This is the floor of a small toy robot. It carries the gearbox, switch and rear wheels, and is trapped between two body shells. The datum is the turret's axis at the floor, with Y rearward and Z up, in mm.

- Shells: they support its front edge (y -20.9) and rear edge (y 44.3) at z 16.4. Beyond x ±29.5 the shells close in, so the edges slant to y -14.2 and y 41 at x ±40.2. Ribs at x ±23.6 reach 2.6 mm in over the front and rear edges and hold them down at z 18.1. The body's sides stand at x ±40.4.
- Turret: 38 across, turning freely on the datum axis, top at z 22.4.
- Gearbox: underside at z 23. Its three lugs rest at z 29.05, at (-25.9, -6), (16, 36.2) and (24.4, 4.9), each with a 2.3 mm thread-forming screw.
- Slide switch: centre (-27, 20), plate at z 23.5, screws 19 apart along Y. The 3 mm square knob points down and travels 3.
- Rear wheels: 3 mm shanks on the line y 35, z 6.5, free from x ±23.2 to ±39.5, with a 5 mm head at the inner end.
- A wheel may be pulled outward with 90 N for ten seconds.
- 200,000 a year, for indoor use.

Everything here stands on one level floor, so I make it a single ABS moulding: a 1.6 mm plate that fits between the shells' supports and ribs. A round well of 39.2 mm leaves 0.6 mm round the turret and rises to the gearbox. Tapered posts with 1.8 mm pilots take the gearbox screws. Beams along x ±23.6 run between the two held edges, so that the gearbox's weight doesn't bend the thin plate.

Each wheel shank runs in two lugs, 13.6 mm apart between centres, with 3.15 mm holes. The inner lug meets the shank's head and takes the outward pull. A cross rib joins all four lugs and stiffens them just above the axle line; the 90 N still needs a test. These holes lie across the mould's opening direction, so the tool needs two slides. All other features draw straight. A 4 by 7 mm slot gives the switch knob 0.5 mm at each side and end.

The part in CadQuery (millimetres):

```python
"""Chassis, about the turret's axis at the floor. Only TURRET_Y and REAR_AXLE_Y are measured from a line 15 behind that axis."""

import math
import cadquery as cq

SIDES = (-1, 1)
THIN = 1.6
RIB = 1.2
DRAFT, FINE_DRAFT = 1.0, 0.6
PILOT_D = 1.8
BOSS_D = 4.6
LEAD_IN = 0.3
SHANK_BORE = 3.15
TURRET_Y = -15
REAR_AXLE_Y, REAR_AXLE_Z = 20, 6.5
CHASSIS_Z = 16.4
CHASSIS_TOP = CHASSIS_Z + THIN
CHASSIS_OUTLINE = [(29.5, -20.9), (40.2, -14.2), (40.2, 41), (29.5, 44.3)]
HOLD_DOWN_X = 23.6
LUGS_X, LUG_THICK, LUG_R = (24.5, 38.1), 2, 3.3
REAR_WHEEL_X = 39.5
SWITCH_AT, SWITCH_Z, SWITCH_HOLES, SWITCH_TRAVEL, SWITCH_KNOB = (-27, 20), 23.5, 19, 3, 3
TURRET_D = 38
WELL_OPENING = TURRET_D + 1.2
GEARBOX_Z = 23
MOTOR_FLATS = 15
MOTOR_ROOM = MOTOR_FLATS + 0.3
MOTOR_Z = GEARBOX_Z + THIN + MOTOR_ROOM / 2
GEARBOX_MOUNTS = [(-25.9, -6), (16, 36.2), (24.4, 4.9)]
MOUNT_Z = MOTOR_Z - 2 * THIN


def tan(degrees):
    return math.tan(math.radians(degrees))


def span(middle, size):
    return middle - size / 2, middle + size / 2


SWITCH_SCREWS = [(SWITCH_AT[0], y) for y in span(SWITCH_AT[1], SWITCH_HOLES)]


def both_sides(half):
    """A closed outline from its right half."""
    return [*half, *((-x, z) for x, z in reversed(half))]


def block(us, vs, start, end, draft=DRAFT):
    """A rectangular pad between the limits us and vs at start. It widens by the draft towards its end."""
    length = abs(end - start)
    spread = 2 * length * tan(draft)
    root = cq.Plane((sum(us) / 2, sum(vs) / 2, end), (1, 0, 0), (0, 0, start - end))
    return (
        cq.Workplane(root)
        .rect(us[1] - us[0] + spread, vs[1] - vs[0] + spread)
        .extrude(length, taper=draft)
    )


def peg(at, d, start, end, draft):
    """A round boss or hole along z. It has the diameter d at start and narrows by the draft."""
    length = abs(end - start)
    return cq.Solid.makeCone(
        d / 2, d / 2 - length * tan(draft), length, cq.Vector(*at, start), cq.Vector(0, 0, end - start)
    )


def pilot(at, mouth, end):
    """The cored hole for a thread-forming screw, down from its mouth, with a lead-in chamfer. It has its diameter half way down."""
    depth = mouth - end
    wide, narrow = (PILOT_D / 2 + s * (depth - LEAD_IN) / 2 * tan(FINE_DRAFT) for s in (1, -1))
    return (
        cq.Workplane("XZ", origin=(*at, mouth))
        .polyline([(0, 0), (wide + LEAD_IN, 0), (wide, -LEAD_IN), (narrow, -depth), (0, -depth)])
        .close()
        .revolve(360, (0, 0, 0), (0, 1, 0))
    )


axle, well = (REAR_AXLE_Y - TURRET_Y, REAR_AXLE_Z), WELL_OPENING + 2 * RIB
chassis = (
    cq.Workplane("XY", origin=(0, 0, CHASSIS_Z))
    .polyline(both_sides(CHASSIS_OUTLINE))
    .close()
    .extrude(THIN)
    .edges("|Z")
    .fillet(1.5)
    .union(peg((0, 0), well, GEARBOX_Z, CHASSIS_TOP, -DRAFT))
    .cut(peg((0, 0), WELL_OPENING, CHASSIS_Z, GEARBOX_Z, DRAFT))
)

# beams between the shells' front and rear ribs, which meet two of the gearbox's three posts
for s in SIDES:
    chassis = chassis.union(
        block(
            span(s * HOLD_DOWN_X, THIN),
            (CHASSIS_OUTLINE[0][1] + 3, CHASSIS_OUTLINE[-1][1] - 3),
            GEARBOX_Z - 0.3,
            CHASSIS_TOP,
            FINE_DRAFT,
        )
    )
for at in GEARBOX_MOUNTS:
    chassis = chassis.union(peg(at, BOSS_D + 0.6, MOUNT_Z, CHASSIS_TOP, -DRAFT))
    chassis = chassis.cut(pilot(at, MOUNT_Z, CHASSIS_TOP))
for at in SWITCH_SCREWS:
    chassis = chassis.union(peg(at, BOSS_D, SWITCH_Z, CHASSIS_TOP, -DRAFT))
    chassis = chassis.union(
        block((at[0], -HOLD_DOWN_X), span(at[1], BOSS_D - 0.4), GEARBOX_Z - 0.3, CHASSIS_TOP, FINE_DRAFT)
    )
    chassis = chassis.cut(pilot(at, SWITCH_Z, CHASSIS_TOP - 1))
chassis = chassis.cut(
    cq.Workplane("XY", origin=(*SWITCH_AT, CHASSIS_Z))
    .rect(SWITCH_KNOB + 1, SWITCH_KNOB + SWITCH_TRAVEL + 1)
    .extrude(THIN)
    .edges("|Z")
    .fillet(0.5)
)
for s in SIDES:
    for x in LUGS_X:
        chassis = chassis.union(
            block(span(s * x, LUG_THICK), span(axle[0], 2 * LUG_R), REAR_AXLE_Z - LUG_R, CHASSIS_Z)
        )
# a rib from wheel to wheel takes a pull on either
chassis = chassis.union(
    block(span(0, 2 * LUGS_X[1]), span(axle[0], THIN), REAR_AXLE_Z + LUG_R, CHASSIS_Z, FINE_DRAFT)
)
chassis = chassis.cut(
    cq.Workplane("YZ", origin=(-REAR_WHEEL_X, *axle)).circle(SHANK_BORE / 2).extrude(2 * REAR_WHEEL_X)
)

result = chassis
```
